The squeegee of a floor scrubber hangs on a flat steel arm, 6 mm thick and 92 mm wide, that has to hinge well above its own level. Two upright ribs, one near each edge, join the arm to the hinge and stiffen it. Design the rib.

From the hinge axis: the arm's top face is 130 mm below and begins 35 mm aft. A lifting ram pulls on the arm 190 mm aft, between the ribs, by a pin 25 mm above the arm's top face. A suction elbow, 40 mm across, stands in a notch of the arm 357 mm aft. The hinge is a 12 mm shoulder screw in a bush 14 mm outside and 8 mm long.

When the squeegee snags during a lift, each hinge sees up to 900 N, and 430 N pulls down on the arm at the elbow. Dirty water reaches everything here. Yearly need: 1,000.

All the forces lie in the rib's plane, so it is a flat profile, laser cut from 8 mm S235 and welded upright on the arm. The thickness matches the bush, which presses into a reamed 14 mm hole; 900 N on 12 × 8 mm is only 9 MPa.

From the hinge the rib widens downward to the arm and then runs aft as a low bar. Its foot is 260 mm long, from 40 to 300 mm aft, and ends before the elbow.

The arm alone would be weak behind the ram. There the snag load makes 430 × 167 mm = 72 N m, which on a bare 92 × 6 mm plate is 130 MPa. With two ribs 11 mm high it falls to about 66 MPa, and the arm is much stiffer. The low bar also leaves the ram's pin open from the side. Powder coating after welding protects it from the water.

The part in CadQuery (millimetres):

```python
"""Arm rib, in side view: x runs aft and y up from the floor, with the hinge axis at (290, 200); z is the thickness."""

import cadquery as cq

LINK_T = 8
BEAM_Z = 34
BEAM_H = 30
SQUEEGEE_TOP = BEAM_Z + BEAM_H
ARM_T = 6
ARM_HINGE = (290, 200)

(x, z), foot = ARM_HINGE, SQUEEGEE_TOP + ARM_T

rib = (
    cq.Workplane("XY")
    .polyline([
        (x - 16, z - 16),
        (330, foot),
        (590, foot),
        (590, foot + 9),
        (420, foot + 12),
        (x + 12, z + 16),
        (x - 16, z + 16),
    ])
    .close()
    .extrude(LINK_T)
)

# Rounded corners: the hinge end, the tip of the foot and the bend above it
rib = rib.edges("|Z").filter(lambda e: e.Center().y > z - 20).fillet(14)
rib = rib.edges("|Z").edges(cq.selectors.NearestToPointSelector((590, foot + 9, LINK_T / 2))).fillet(3)
rib = rib.edges("|Z").edges(cq.selectors.NearestToPointSelector((420, foot + 12, LINK_T / 2))).fillet(60)

# Hinge hole
rib = rib.faces(">Z").workplane(origin=(x, z, 0)).hole(14)

result = rib
```
